A glazed machine door of about 12 kg hangs on two hinges 620 mm apart, and its centre of mass is 586 mm from their pins. This part joins the door's welded frame of 30 mm aluminium tube to a hinge. Measured from the pin, the frame's outer side begins at 39 mm, and the hinge leaf, 50 mm high, has two M4 threads at 22 mm, 15 mm above and below its middle. The hinge is made for a door 12 mm thick, of which the polycarbonate pane takes 6 mm. The pane must not carry the door. A stay stops the door when it is open; a push of 50 N on the handle then pulls on the stay with 280 N, and the hinges have to hold against it. Each door has two of these parts, which makes 60 a year.

The load has to go from the tube to the hinge without passing through the pane, so I weld a flat lug to the tube's side. Aluminium 6061-T6 matches a welded aluminium frame.

The hinge wants 12 mm and the pane gives 6, so the lug is 6 mm thick and fills the rest. It runs from 1 mm beside the pin to the tube at 39 mm. At 70 mm high it reaches 10 mm past the leaf at both ends, which gives a long weld.

The pull on the upper hinge is 118 N × 586 / 620 = 112 N. If one lug took all the weight, 118 N at 39 mm from pin to weld would bend a 6 × 70 mm section by only 0.9 N/mm². The lug is weaker across its thickness, where its section modulus is 70 × 6² / 6 = 420 mm³. If the stay's whole pull came square on one lug at the pin, 280 N × 39 mm / 420 mm³ would make 26 N/mm². Welded 6061 yields at about 105 N/mm², so softening at the weld does no harm.

Two 4.5 mm holes take the M4 screws, whose heads bear on the lug itself. The outer corners are rounded to 3 mm. Laser cutting gives the whole shape.

CAD program (FreeCAD, mm):

```python
"""Hinge plate. Is welded to the door's stile, so that the frame hangs on the hinges and the pane carries nothing; x = 0 is the hinge's pin."""

import FreeCAD as App
import Part
from FreeCAD import Vector

HINGE = dict(pitch=30, screw=11)
REAR_DOOR = dict(half=585)
DOOR_FRAME = dict(tube=30, w=1064)  # between the tubes' middles
HINGE_PLATE = dict(t=6, h=70)  # carries the door's frame to a hinge
CLEAR = {2.5: 2.9, 3: 3.4, 4: 4.5, 5: 5.5, 6: 6.6, 8: 9, 10: 11}  # clearance holes

REAR_HINGE_X = -REAR_DOOR["half"] - 1

x0 = -REAR_DOOR["half"] - REAR_HINGE_X
x1 = -(DOOR_FRAME["w"] + DOOR_FRAME["tube"]) / 2 - REAR_HINGE_X
t, h = HINGE_PLATE["t"], HINGE_PLATE["h"]

lug = Part.makeBox(x1 - x0, h, t, Vector(x0, -h / 2, 0))
corners = [e for e in lug.Edges
           if abs(e.CenterOfMass.x - x0) < 1e-4 and abs(e.CenterOfMass.z - t / 2) < 1e-4]
lug = lug.makeFillet(3, corners)

for s in (-1, 1):
    spot = Vector(2 * HINGE["screw"], s * HINGE["pitch"] / 2, -1)
    lug = lug.cut(Part.makeCylinder(CLEAR[4] / 2, t + 2, spot))

result = lug
Part.show(result)
```
